- A hard seat for two pins inside the printed plastic shin of a dog's wheelchair leg.
- Datum: knee axis, x down the shin, z = 0 at the face towards the links.
- At x = 0: a steel sleeve of 8.03 mm outside diameter, pressed in.
- At x = 10.5: a hardened 5 mm dowel, pressed in, that stands 5.1 mm out of z = 0.
- On the dowel a rod pushes 1.6 mm and a link 4.1 mm outside z = 0. Running: 460 N and 250 N. Backing into a sill: 90 N and 630 N.
- A moving rod passes 0.3 mm from z = 0, so nothing but sleeve and dowel may stand proud.
- The shin round it is 23 mm wide, solid to x = 43 and 13.6 mm deep from z = 0.
- The thrust must reach the plastic gently. 40 a year.

The link pushes well outside the seat, so the dowel tries to lever itself out. With both loads of the backing case the pressure at the mouth of a 6 mm deep seat comes to about 220 MPa. Aluminium 6061-T6 yields at about 275; a plastic seat would crush.

Both pins sit in one piece, so the large forces between them close in metal, and only the wheel's load goes on into the shin. The outline is a 14 mm round at the knee that tapers to a 10 mm round at x = 24. This tail gives the glued joint length against turning and leaves more than 4 mm of plastic on each side.

The block is a flat outline in 6 mm plate, so it is laser-cut. The two seats are drilled and reamed in one jig, which keeps their 10.5 mm spacing true. The dowel's seat is 0.02 mm under size, and both have a 0.4 mm lead-in.

The part in CadQuery (millimetres):

```python
"""Heel block. Metal seat of heel pin and knee sleeve, so that the thrust of link and rod does not pass through the print; the knee is the origin."""

import math
import cadquery as cq

HEEL_PIN_D = 5
HEEL = 10.5  # the heel pin, from the knee down the shin
PIN_GRIP = 0.02
BORE_LEAD = 0.4  # lead-in chamfer
BLOCK_T = 6
BLOCK_HEAD_D = 14
BLOCK_TAIL_D = 10
BLOCK_TAIL = 24
SLEEVE_D = 8


def block_outline():
    """The closed outline round head and tail, with straight tangent flanks."""
    head_r, tail_r = BLOCK_HEAD_D / 2, BLOCK_TAIL_D / 2
    heading = math.asin((head_r - tail_r) / BLOCK_TAIL)
    head_x, head_y = head_r * math.sin(heading), head_r * math.cos(heading)
    tail_x, tail_y = BLOCK_TAIL + tail_r * math.sin(heading), tail_r * math.cos(heading)
    return (
        cq.Workplane("XY")
        .moveTo(head_x, -head_y)
        .lineTo(tail_x, -tail_y)
        .threePointArc((BLOCK_TAIL + tail_r, 0), (tail_x, tail_y))
        .lineTo(head_x, head_y)
        .threePointArc((-head_r, 0), (head_x, -head_y))
        .close()
    )


block = block_outline().extrude(BLOCK_T)
for x, d in ((0, SLEEVE_D), (HEEL, HEEL_PIN_D - PIN_GRIP)):
    block = (
        block.faces("<Z")
        .workplane(origin=(x, 0, 0))
        .cskHole(d, d + 2 * BORE_LEAD, 90)
    )

result = block
```
